- The stationary main contact of one pole in a 690 V, 1000 A switch; four poles, 8000 contacts a year.
- It sits on the end of a copper bar, a face 80 wide and 20 high, whose centre is the datum.
- Eight sprung silver-nickel tips close on it, side by side at 7.6 pitch and centred on the datum. Each is 5 wide and 8 high, and their faces must meet it 3 mm in front of the bar.
- Each tip presses with at least 73 N. It carries 125 A in service and 17.9 kA at the peak of a fault.
- Separate arcing contacts close first and open last.
- 10,000 operations, in dry air; no grease.

At a fault's peak each tip passes 143 / 8 = 17.9 kA through a small spot, which can weld. Silver with tin oxide resists that: the silver carries the current, and the oxide grains keep the faces from fusing. Such a mixture is made from powder, so the contact is pressed and sintered as a plain block. Braze hardly wets the oxide, so the block's back is a layer of fine silver, 0.4 mm thick and pressed on with the powder; it counts in the 3 mm, and is the face that is brazed to the bar.

The eight tips span 7 × 7.6 + 5 = 58.2 mm. A length of 60 covers them with 0.9 mm at each end. The height of 12 leaves 2 mm above and below the 8 mm tips, because they slide a little as they seat. The thickness of 3 mm puts the face where the tips meet it.

One strip serves all eight tips, so there is one joint to braze and no row of small pieces to align. It covers 720 mm² of the bar's 1600, and uses less than half the silver that a full facing would.

The part in build123d (millimetres):

```python
"""Fixed contact."""

import cmath
import math
from build123d import *

def polar(radius, degrees):
    return cmath.rect(radius, math.radians(degrees))


def angle(way):
    return math.degrees(cmath.phase(way))


BLOCK_W = 60
TIP_T = 3


def xy(place):
    return (place.real, place.imag)


def profile(*corners):
    """A face with straight sides. A corner is a place, or (place, radius)."""
    corners = [c if isinstance(c, tuple) else (c, 0) for c in corners]
    runs = []
    for k, (place, radius) in enumerate(corners):
        back, on = (corners[i % len(corners)][0] - place for i in (k - 1, k + 1))
        back, on = back / abs(back), on / abs(on)
        half = abs(cmath.phase(on / back)) / 2
        reach = radius / math.tan(half)
        crown = place + polar(radius / math.sin(half) - radius, angle(back + on))
        runs.append((place + back * reach, crown, place + on * reach))
    return closed(runs)


def closed(runs):
    """A face from arcs (start, crown, end) and the lines between them; an arc of no length is a sharp corner."""
    edges = []
    for (start, crown, end), following in zip(runs, runs[1:] + runs[:1]):
        if abs(end - start) > 1e-6:
            edges.append(Edge.make_three_point_arc(xy(start), xy(crown), xy(end)))
        if abs(following[0] - end) > 1e-6:
            edges.append(Edge.make_line(xy(end), xy(following[0])))
    face = Face(Wire(edges))
    return face if face.normal_at().Z > 0 else -face


def rect(a0, a1, b0, b1, radius=0):
    return profile(*[(complex(a, b), radius) for a, b in ((a0, b0), (a1, b0), (a1, b1), (a0, b1))])


def field(a, b, wide, high, radius=0):
    return rect(a - wide / 2, a + wide / 2, b - high / 2, b + high / 2, radius)


def prisms(faces, plane, amount, draft, mode):
    placed = [plane * face for face in (faces if isinstance(faces, list) else [faces])]
    extrude([face if amount > 0 else -face for face in placed], abs(amount), taper=draft, mode=mode)


def along_z(faces, start, end, draft=0, mode=Mode.ADD):
    """Extrudes faces of the plan (x, y) from start to end in z, in the open BuildPart. With draft they narrow toward the end."""
    prisms(faces, Plane.XY.offset(start), end - start, draft, mode)


wide = BLOCK_W
high = 12
radius = 0
thick = TIP_T

with BuildPart() as film:
    along_z(field(0, 0, wide, high, radius), 0, thick)

result = film.part
```
